A quadrotor stands on four legs that also hold up its battery and a manipulator arm. Each leg is a 3 mm wooden core with an outer layer on both faces, 4 mm in all. You design that outer layer. Take x outward from the aircraft's centre and z up from the top of its rotor arms.

- The leg enters a deck slot at x = 66 to 80, from z = -8 to -4.
- It is pushed up from below through two plates, which must rest on it: a battery shelf with its underside at z = -47.5 and a slot for x = 62 to 82, and a 2.5 mm arm plate with its underside at -69.5 and a slot for x = 60.5 to 82.
- The foot must reach at least x = 115 for a steady stand. A swinging arm needs the space below z = -91.
- A landing pushes up with 24 N at the foot's end.
- 800 a year, dry.

A total of 4 mm over a 3 mm core leaves 0.5 mm for each layer. Phenolic laminate is hard, stiff for its weight and routes to the same path as the core.

Going down, the inner edge steps toward the centre with the plates' slots: x = 62 above the battery shelf, 60.5 down to the arm plate and 59 below it. Both plates rest on 1.5 mm shoulders, with 1.1 mm reliefs in the corners so that they lie flat. The tenon at the top has 0.8 mm chamfers to find its slot.

The foot runs out to x = 122.5 and ends at z = -89, clear of the arm. It is 10.5 mm deep. Just beyond the 3 mm fillet at the leg, 24 N on a 37.5 mm lever gives 900/(2 x 0.5 x 10.5²/6) = 49 MPa with the core left out, about half the laminate's bending strength.

Two 1.5 mm pin holes align the layers in bonding, where deck and arm plate later cover them.

The part in build123d (millimetres):

```python
"""Leg skin, drawn lying flat: y is the height above the top of the rotor arms, and z runs through the thickness."""

from build123d import *

SKIN, CORE = 0.5, 3
PANEL = CORE + 2 * SKIN
JIG_HOLE = 1.5  # skins and core are bonded on two pins in these holes; deck and arm plate hide them
RELIEF_R = 1.1  # over shoulders, for a cutter of 2
DECK_TOP, DECK_UNDER = -PANEL, -2 * PANEL
PLATE_T = 2.5
BATTERY_SHELF_Z = -47.5
ARM_PLATE_Z = -69.5
SHOULDER = 1.5  # step in the leg that a plate lies on
LEG_IN, LEG_OUT = 62, 82
LEG_TENON = (66, 80)
FOOT_END, FOOT_TOP, FOOT_UNDER, FOOT_HEEL = 122.5, -78.5, -89, 70


def corners(sketch, points):
    """The vertices of a sketch that lie nearest the points."""
    return [sketch.vertices().sort_by_distance((x, y, 0))[0] for x, y in points]


def leg_outline():
    high, mid, low = (LEG_IN - k * SHOULDER for k in range(3))
    toe = [(FOOT_END, FOOT_UNDER), (FOOT_END, FOOT_TOP), (LEG_OUT, FOOT_TOP)]
    with BuildSketch() as leg:
        Polygon((high, DECK_UNDER), (high, BATTERY_SHELF_Z), (mid, BATTERY_SHELF_Z), (mid, ARM_PLATE_Z), (low, ARM_PLATE_Z), (low, FOOT_TOP), (FOOT_HEEL, FOOT_UNDER),
                *toe, (LEG_OUT, DECK_UNDER), (LEG_TENON[1], DECK_UNDER), (LEG_TENON[1], DECK_TOP), (LEG_TENON[0], DECK_TOP), (LEG_TENON[0], DECK_UNDER), align=None)
        fillet(corners(leg, [*toe, (low, FOOT_TOP), (FOOT_HEEL, FOOT_UNDER)]), 3)
        chamfer(corners(leg, [(x, DECK_TOP) for x in LEG_TENON]), 0.8)
        with Locations(*[(x, DECK_UNDER + RELIEF_R) for x in LEG_TENON], (high, BATTERY_SHELF_Z + RELIEF_R), (mid, ARM_PLATE_Z + RELIEF_R)):
            Circle(RELIEF_R, mode=Mode.SUBTRACT)
        with Locations(*[(sum(LEG_TENON) / 2, z) for z in (DECK_UNDER + PANEL / 2, ARM_PLATE_Z + PLATE_T / 2)]):
            Circle(JIG_HOLE / 2, mode=Mode.SUBTRACT)
    return leg.sketch


outline = leg_outline()
thickness = SKIN

with BuildPart() as piece:
    extrude(outline, thickness, dir=(0, 0, 1))

result = piece.part
```
